Crumbs of herb fall when a treatment head points at the patient. We want a screen behind its nozzle that stops them from dropping straight onto skin, and keeps fingers that reach into the nozzle off the hot parts.

It lies flat against the back of the nozzle's rim, 83.6 across, and clamps that rim to the front ring. Three screws with M3 threads do it, at radius 46, at 35, 145 and 270°. The nozzle's throat, 36 across, opens 6 beyond you; a trough round it, out to radius 39, catches what falls beside it. A gauze cap covers the throat on your side, 0.3 thick and half open. About 3 m3/h of air at up to 70 °C must pass without being throttled more than in that throat.

A magnet in the ring, radius 46 at 62°, works a reed switch on your far side. The housing is 106 across inside. It is washed daily. 6,000 a year.

Daily washing and a magnet that has to act through the sheet both lead to 304: it doesn't rust, and it is practically non-magnetic.

It is a flat disc, 0.6 thick and 101 across, so it covers the nozzle's rim, the screws and the magnet and still drops into the housing. A compound die punches it in one stroke, and passivating restores the cut edges.

The middle stays blind. The holes' centres start beyond radius 24, so their edges stay more than 3 mm outside the throat's, and crumbs fall into the trough instead. The outermost holes end inside radius 40.5. Between lie 66 holes of 5 mm at a pitch of 6.6: small enough to keep fingers out, with 1.6 of metal between them. Together they open 1,296 mm², against the throat's 1,018. The air then turns inward between the blind middle and the gauze, through a gap of 6 - 0.3 = 5.7 round the throat: π × 36 × 5.7 = 645 mm². That is less than the bare throat, but more than the 509 mm² that its gauze leaves open, so the throat with its gauze still sets the flow.

The model, in FreeCAD:

```python
"""Outlet guard."""

import math
import FreeCAD as App
import Part
from FreeCAD import Vector

OUTLET_R = 40.5
LOCK_R = 46
LOCK_ANGLES = (35, 145, 270)
GUARD_T = 0.6
GUARD_R = 50.5
GUARD_HOLE = 5
GUARD_PITCH = 6.6
GUARD_BLIND = 24  # no hole lies over the nozzle's throat
GUARD_HOLES = [(x, y) for j in range(-7, 8) for i in range(-7, 8)
               if GUARD_BLIND < math.hypot(x := GUARD_PITCH * (i + j % 2 / 2), y := GUARD_PITCH * j * math.sqrt(3) / 2) < OUTLET_R - GUARD_HOLE / 2]


def polar(r, angle):
    return r * math.cos(math.radians(angle)), r * math.sin(math.radians(angle))


def plate(diameter, holes, thick):
    """A flat piece: its outline (a diameter) less round holes (x, y, d)."""
    piece = Part.makeCylinder(diameter / 2, thick)
    return piece.cut([Part.makeCylinder(d / 2, thick + 2, Vector(x, y, -1)) for x, y, d in holes])


LOCKS = [polar(LOCK_R, a) for a in LOCK_ANGLES]
GUARD_BLANK = (2 * GUARD_R, [(*p, GUARD_HOLE) for p in GUARD_HOLES] + [(*p, 3.2) for p in LOCKS])

result = plate(*GUARD_BLANK, GUARD_T)
Part.show(result)
```
